Under each of five arms of a 3 mm aluminium plate runs a miniature linear guide. The arm, 28 mm wide at its outer end at x 104 and wider further in, is too soft alone. Give it a stiffener that also covers the guide.

Use the stiffener's inner end as x = 0, 1 mm outside the plate's central opening. It lies between plate and guide, against the plate's underside, which is pocketed 2 mm deep from x 42 to 82. M4 screws come through the plate at x 4.5, 36.5 and 96.5; the last two go on into the guide. Two 3 mm dowels stick down from the plate at x 19 and 88, y 6, and the guide is pushed against them. The guide is 9 mm wide, from x 9 to 104. Its carriage, 20 mm wide, hangs 10 mm below the guide's mounting face and carries a 23 mm wide slider. A plastic end block, 11 mm long, is fixed by a 2.2 mm screw beyond the guide; its forked tongue reaches inward to x 99 and stops the carriage. Nothing limits you outward before x 160.

A finger on the slider bends the arm with up to 7.6 N m. Ten a year.

A C-section that opens downward does both jobs: its web lies between plate and guide, and its sides hide the balls. At ten a year I saw it from stock 6063 extrusion, 35 × 10 mm with 1 mm walls, and only drill it.

The section has about 940 mm⁴ against 63 mm⁴ for the arm's bare 28 × 3 mm end, so it is some fifteen times as stiff there. At 7.6 N m the lips see 7600 × 6.5/940 = 53 MPa, which 6063-T6 carries easily.

The mouth is 21 mm, half a millimetre clear of the carriage on each side. The carriage reaches 1 mm below the lips, so the wider slider passes under them.

I cut it 134 mm long: the guide ends at x 104, and the rest houses the end block, whose screw hole is at x 128.5. The dowel holes are 3.1 mm, because the dowels should place the guide from the plate and not from this part. The screw holes are 4.5 mm.

The part in CadQuery (millimetres):

```python
"""Rail. Stiffens a long point of the top plate and covers the ball guide."""

import cadquery as cq

CLEAR = {2.2: 2.4, 3: 3.4, 4: 4.5, 5: 5.5, 6: 6.6}
PIN_D = 3
TRACK_W, TRACK_MOUTH, TRACK_WALL = 35, 21, 1  # the rail is a length of extrusion
TRACK_INSIDE = TRACK_W - 2 * TRACK_WALL
RAIL_H, RAIL_ENDS, RAIL_SCREWS, STOP_L = 10, (126, 260), (130.5, 162.5, 222.5), 11
GUIDE_SECTION = (9, 5.5)
GUIDE_PINS = [(r, (GUIDE_SECTION[0] + PIN_D) / 2) for r in (145, 214)]


def track_outline(height):
    """A C-section that opens downward."""
    half = [(TRACK_W / 2, height), (TRACK_W / 2, 0), (TRACK_MOUTH / 2, 0), (TRACK_MOUTH / 2, TRACK_WALL), (TRACK_INSIDE / 2, TRACK_WALL), (TRACK_INSIDE / 2, height - TRACK_WALL)]
    return half + [(-y, z) for y, z in half[::-1]]


def track(ends, height):
    return cq.Workplane("YZ", origin=(ends[0], 0, 0)).polyline(track_outline(height)).close().extrude(ends[1] - ends[0])


RAIL_L, STOP_R = RAIL_ENDS[1] - RAIL_ENDS[0], RAIL_ENDS[1] - STOP_L / 2
RAIL_HOLES = [(r - RAIL_ENDS[0], y, d) for d, spots in ((CLEAR[4], [(r, 0) for r in RAIL_SCREWS]), (CLEAR[2.2], [(STOP_R, 0)]), (PIN_D + 0.1, GUIDE_PINS)) for r, y in spots]

rail = track((0, RAIL_L), RAIL_H)
top = cq.Workplane("XY", origin=(0, 0, RAIL_H))
for x, y, d in RAIL_HOLES:
    rail = rail.copyWorkplane(top).moveTo(x, y).hole(d)

result = rail
```
